Between a robot's base and its body lies a short neck with plates, plugs and cameras. Design the cover for its rear and sides; a separate piece closes the front. Datum: centre and top of the neck plate, angles from the front.

- The plate is 302 mm across. The body's underside hangs 37 mm above it.
- Two cameras stand at 47.5 degrees left and right. Each is 44 mm wide, looks 25 degrees down, and must stay clear of the cover.
- The body's frame comes down through the cover after it is fitted. Its foot reaches out to a radius of 98 mm; once seated, it widens from 31 mm above the plate, to a radius of 111 mm at 35 mm and 117 mm at 37 mm.
- M4 screws enter the plate at a radius of 121 mm, at 75, 150, 210 and 285 degrees, through spacers 32 mm high.
- It is wiped with disinfectant and carries no load.
- 200 a year.

A light cover with no load, at 200 a year, suits vacuum-formed ABS: one cheap tool, then a router for openings and edges.

The wall is 3 mm thick and 144 mm in radius at the foot, which keeps it inside the plate. It leans in by 3 degrees to leave the tool. The top lies 35 mm up, on the spacers and 2 mm under the body, and the foot ends 0.4 mm above the plate so that it does not rub.

The top turns inward as a rim, open to 230 mm across. The frame's foot passes with at least 17 mm all round. Once seated, the wider part of the frame leaves only 4 mm beside the rim's upper edge and about 1 mm over it; they clear, as neither moves. The rim is still wide enough for four 4.5 mm screw holes.

Beside each camera the wall runs flat, 135 mm from the centre, and ends in a waisted edge. At its closest this edge is 24 mm from the camera's middle, 2 mm clear of its case; below, it opens to about 35 mm, since the camera looks down.

The part in CadQuery (millimetres):

```python
"""Rear neck cover."""

import math
import cadquery as cq

CLEAR = {3: 3.4, 4: 4.5, 5: 5.5, 6: 6.6, 8: 9, 10: 10.5}
SEAM = 0.4
WALL = 3  # vacuum-formed ABS
NECK_R, NECK_H, NECK_DRAFT, NECK_EDGE, NECK_LIP = 144, 35, 3, 5, 115
NECK_GAP_AZ, NECK_FLAT = 47.5, 135
NECK_GAP = [(-75, -20), (48, -20), (24, 19), (45, 46), (-42, 46), (-24, 19)]  # along the rim, above the plate
NECK_LUG_R, REAR_LUGS = 121, (75, 150, 210, 285)


def sin(angle):
    return math.sin(math.radians(angle))


def cos(angle):
    return math.cos(math.radians(angle))


def tan(angle):
    return math.tan(math.radians(angle))


def around(r, az):
    return (-r * cos(az), -r * sin(az))


def facing(r, az, draft=0):
    """A plane on the robot's round side: z outward, y up, leaning inward by the draft."""
    return cq.Plane(
        origin=(*around(r, az), 0),
        xDir=(sin(az), -cos(az), 0),
        normal=(*around(cos(draft), az), sin(draft)),
    )


def neck(inset, below=0):
    """Round, with a flat at each side camera."""
    r = lambda z: NECK_R - inset - z * tan(NECK_DRAFT)
    body = cq.Workplane(
        obj=cq.Solid.makeCone(r(-below), r(NECK_H - inset), NECK_H - inset + below, pnt=cq.Vector(0, 0, -below))
    )
    for side in (-1, 1):
        flat = facing(NECK_FLAT - inset, side * NECK_GAP_AZ, NECK_DRAFT)
        body = body.cut(cq.Workplane(flat).rect(200, 200).extrude(50))
    return (
        body.edges()
        .filter(lambda edge: edge.BoundingBox().zlen > 1 and edge.Center().x < 0)
        .fillet(20 - inset)
        .faces(">Z")
        .edges()
        .fillet(NECK_EDGE - inset)
    )


def neck_gap(side):
    """The waisted gap of the left (+1) or right side camera."""
    return (
        cq.Workplane(facing(90, side * NECK_GAP_AZ))
        .polyline([(side * along, up) for along, up in NECK_GAP])
        .close()
        .extrude(60)
    )


def rear_neck_cover():
    """The neck's ring, parted by the two gaps: the rear part."""
    holes = (
        cq.Workplane("XY")
        .circle(NECK_LIP)
        .pushPoints([around(NECK_LUG_R, az) for az in REAR_LUGS])
        .circle(CLEAR[4] / 2)
        .extrude(NECK_H)
    )
    ring = neck(0, -SEAM).cut(neck(WALL, 1)).cut(holes)
    for side in (-1, 1):
        ring = ring.cut(neck_gap(side))
    return ring.solids(">X")


result = rear_neck_cover()
```
